Two conveyor rails stand end to end, 2 mm apart, and the outer one is carried by nothing but the joint. Please design the plate that joins them; there is one joint in front and one behind, so 200 a year.

Both rails are 8 mm aluminium with flush faces. From the middle of the joint, x along the rails and z up:
- M4 threads at x ±19, z ±20.
- Holes reamed to 4.02 mm for 4 mm dowels at x ±30, z 14. At x ±8, z -10 are slots 4.04 wide that point at those holes.
- In front, the plate also carries a light sheet guard: M4 at x -17 and -30, z 0.

The outer rail with motor and packs weighs about 2.5 kg, centred 92 mm from the joint. The rails must stay in line when the joint is taken apart and refitted.

Screws in clearance holes would let the outer rail droop a little differently each time, so dowels carry it and the four M4 screws only clamp.

About the farthest dowel, 30 mm beyond the joint, the load is 2.5 x 9.81 x 122 = 2,990 N mm. Its partner is 32.6 mm away and takes about 92 N, or 7 MPa in shear on 4 mm. The joint is set by accuracy, not strength.

I use 6 mm aluminium 6061-T6, 76 by 56 mm. Six millimetres grip half of a 12 mm dowel, and the other half enters the rail. The outline is cut by laser; the dowel holes are then drilled and reamed in one jig, to 3.98 mm for a press fit.

The guard's two M4 threads are in every plate, although only the front one uses them. The other holes are symmetrical, so a single part fits both joints.

The model, in CadQuery:

```python
"""Link plate. Its four dowels set an infeed rail in line with its main rail and carry the overhang; the screws only clamp.
Drawn lying flat, with the middle of the joint at the origin: y is up along the rails' faces, and the face z = 0 lies on the rails."""

import cadquery as cq

DOWEL_PRESS = 0.02
MAIN_LENGTH, INFEED_LENGTH = 440, 182
RAIL_MIDDLE = {INFEED_LENGTH: 0, MAIN_LENGTH: -2}  # along x, from the shaft of the rail's own motor
RAIL_ENDS = {length: (middle - length / 2, middle + length / 2) for length, middle in RAIL_MIDDLE.items()}
INFEED_X = RAIL_ENDS[MAIN_LENGTH][0] - 2 - INFEED_LENGTH / 2
LINK_INSET, LINK_HOLES_Z, LINK = 18, (11, 31, 51), 6
LINK_SIZE, LINK_DOWEL, LINK_DOWELS = (76, 56), 4, [(7, 21), (29, 45)]  # two dowels in each rail, by their distance from its end and their height
SHUTTER_SCREWS = (-17, -30)
CLEAR = {3: 3.4, 4: 4.5, 5: 5.5, 6: 6.6, 8: 9, 12: 13}


def span(size, middle=0):
    return (middle - size / 2, middle + size / 2)


LINK_X = (INFEED_X + INFEED_LENGTH / 2 - LINK_INSET, RAIL_ENDS[MAIN_LENGTH][0] + LINK_INSET)
LINK_SCREWS = [(u, v) for u in span(LINK_X[1] - LINK_X[0]) for v in span(LINK_HOLES_Z[2] - LINK_HOLES_Z[0])]
LINK_PINS = [(side * ((LINK_X[1] - LINK_X[0]) / 2 - LINK_INSET + x), z - LINK_HOLES_Z[1]) for side in (-1, 1) for x, z in LINK_DOWELS]

link = (
    cq.Workplane("XY")
    .box(*LINK_SIZE, LINK, centered=(True, True, False))
    .edges("|Z")
    .fillet(4)
    .faces(">Z")
    .workplane(origin=(0, 0, 0))
    .pushPoints(LINK_SCREWS)
    .hole(CLEAR[4])
    .pushPoints(LINK_PINS)
    .hole(LINK_DOWEL - DOWEL_PRESS)
    .pushPoints([(u, 0) for u in SHUTTER_SCREWS])
    .hole(4)
)

result = link
```
